- Upright of a drone's landing leg, between a skid below and a quick-release collar above.
- Datum: the skid's axis; heights run up the strut, which leans inward 21°.
- Below: a fitting with a 16.3 mm socket, from 10 to 34 mm, is bonded on. A spigot made to suit the inside stands in its foot.
- Above: a slit collar, bore 16.05 mm, from 168.5 to 188 mm, closed by hand. A Ø3 pin crosses its bore at 185.5 mm, parallel to the skid.
- The skid must not swing round, and the leg must pull straight out once the collar is loosened.
- Worst landing: 150 N upward on the skid, 127 mm from the strut.
- With a 760 g survey unit, the aircraft has only about 25 g left below its class limit.
- 200 a year; wet grass and dust.

Mass and bending pull against each other here. The sockets set the outside at 16 mm. With a 14 mm bore the section modulus would be 166 mm³. At the collar, the load's 127 mm offset and the strut's lean together give about 20 N m, which would make 120 MPa.

That is about what phenolic laminate tube can bear, and would leave no margin. So the bore is 12 mm: the section modulus is 275 mm³, and the stress comes down to about 73 MPa. This adds roughly 10 g to each strut. For both struts that is about 20 g of the 25 g left, so about 5 g remain. A landing on one corner still has to be tested. The fitting's designer is asked for a spigot of 11.7 mm, which leaves the glue 0.15 mm all round, as in the socket.

The tube is sawn to 178 mm, which fills both sockets to their ends. A notch across its top, 3.2 mm wide and 4.5 mm deep, drops over the collar's pin. It stops the skid from turning, though the landing's twist of about 7 N m needs the same test. Being open, it lets the leg pull straight out.

The part in build123d (millimetres):

```python
"""Strut."""

from build123d import *

LEG_D = 16
LEG_BORE = 12  # 14 would leave no margin in the worst landing
STRUT_FOOT = 10
STRUT_TOP = 188
NOTCH = (3.2, 4.5)


def rod(d, z0, z1, mode=Mode.ADD):
    with Locations((0, 0, (z0 + z1) / 2)):
        Cylinder(d / 2, abs(z1 - z0), mode=mode)


def hole(d, z0, z1):
    rod(d, z0, z1, Mode.SUBTRACT)


def block(x, y, z, mode=Mode.ADD):
    """A box between the limits x, y and z; one number is a centred width."""
    spans = [v if isinstance(v, tuple) else (-v / 2, v / 2) for v in (x, y, z)]
    with Locations(tuple(sum(s) / 2 for s in spans)):
        Box(*(abs(s[1] - s[0]) for s in spans), mode=mode)


with BuildPart() as tube:
    rod(LEG_D, STRUT_FOOT, STRUT_TOP)
    hole(LEG_BORE, STRUT_FOOT, STRUT_TOP)
    block(NOTCH[0], LEG_D + 2, (STRUT_TOP - NOTCH[1], STRUT_TOP), Mode.SUBTRACT)

result = tube.part
```
